The two handles of a circuit breaker are joined by a blue plastic tie. This clear cap covers the tie's front, where the finger pushes to switch, and the blue must show through. Heights are from the levers' middle plane, depths from the tie's front face, and sideways positions from the tie's middle.
- Tie: upper edge 3 mm above, lower edge 5 mm below.
- Lower edge: two recesses, 4.4 mm wide, 5.6 mm to each side, behind a ledge 1.7 mm thick.
- Upper edge: two windows, 7 mm wide, 13.5 mm to each side, from 1.3 to 2.5 mm deep.
- Finger force about 40 N up or down (estimate).
- Fitted by hand, without tools or glue.
- Side cores in the mould are to be avoided.
- 200,000 a year.

Polycarbonate is clear and tough enough to snap on, and injection moulding forms the snaps with the cap. The section is a channel with 1.1 mm walls. It is 8.06 mm wide inside, over an 8 mm tie, so the finger's push goes straight into the tie's edges. The ridge on the front stands about 2 mm before them, so the push also tips the cap, and the snaps hold it with about 10 N (40 × 2 / 8). The hooks lie square to this pull. The beads slope 0.22 mm in 0.5 mm, and as the push presses them in, they would ride out only at 40 × 0.22 / 0.5 = 18 N, even without friction.

Along the lower edge two hooks, 4.2 mm wide and 0.5 mm deep, sit behind the ledge. They go in first. The upper side then only has to spring over by about 0.2 mm, until two shallow beads drop into the tie's windows.

A hook facing inward would normally need a side core. Here a window 1.5 mm wide in the front wall lies over each hook, and the mould reaches through it to shape the holding face.

The length of 33 mm takes in both beads, which end 16 mm from the middle. A ridge 1.1 mm high along the front gives the finger an edge to push.

The part in CadQuery (millimetres):

```python
"""Channel.

x runs up from the levers' middle plane, y sideways from the tie's middle,
z outward from the handles' pivot; the tie's front face is at z = 14.7.
"""

import cadquery as cq

POLE = 27
SIDE = POLE / 2
TIE_W = 6
TIE_LIP = 5
TIE_FRONT = 14.7
SOCKET = 13.4
BEAD = 12.2
CHANNEL_L, CHANNEL_T, CHANNEL_INSIDE, CHANNEL_BACK = 33, 1.1, (-TIE_LIP - 0.03, TIE_W / 2 + 0.03), 11.8
CHANNEL_HOOKS, CHANNEL_HOOK_W, HOOK_FACE, HOOK_WINDOW = (-5.6, 5.6), 4.2, 13, 1.5

(bottom, top), front = CHANNEL_INSIDE, TIE_FRONT + CHANNEL_T
ridge = [(1, front), (0.4, front + 1.1), (-0.8, front + 1.1), (-1.4, front)]
section = [(top, BEAD), (top + CHANNEL_T, BEAD), (top + 1, front), *ridge, (bottom - 1, front),
           (bottom - CHANNEL_T, CHANNEL_BACK), (bottom, CHANNEL_BACK), (bottom, TIE_FRONT), (top, TIE_FRONT)]
channel = (
    cq.Workplane("XZ")
    .polyline(section).close()
    .extrude(CHANNEL_L / 2, both=True)
    .edges("|Y")
    .edges(cq.selectors.BoxSelector((-10, -1, front - 0.1), (10, 1, front + 2)))
    .fillet(0.5)
)

for y in CHANNEL_HOOKS:  # hooks behind the tie's lip, each under its window
    hook = (
        cq.Workplane("XZ", origin=(0, y, 0))
        .polyline([(bottom, CHANNEL_BACK), (bottom + 0.5, HOOK_FACE - 0.4), (bottom + 0.5, HOOK_FACE), (bottom, HOOK_FACE)])
        .close()
        .extrude(CHANNEL_HOOK_W / 2, both=True)
    )
    window = (
        cq.Workplane("XY", origin=(bottom + HOOK_WINDOW / 2, y, TIE_FRONT))
        .rect(HOOK_WINDOW, CHANNEL_HOOK_W)
        .extrude(front - TIE_FRONT)
    )
    channel = channel.union(hook).cut(window)

for y in (-SIDE, SIDE):  # beads in the tie's windows
    bead = (
        cq.Workplane("XZ", origin=(0, y, 0))
        .polyline([(top, BEAD), (top - 0.22, BEAD + 0.6), (top, SOCKET - 0.1)])
        .close()
        .extrude(2.5, both=True)
    )
    channel = channel.union(bead)

result = channel
```
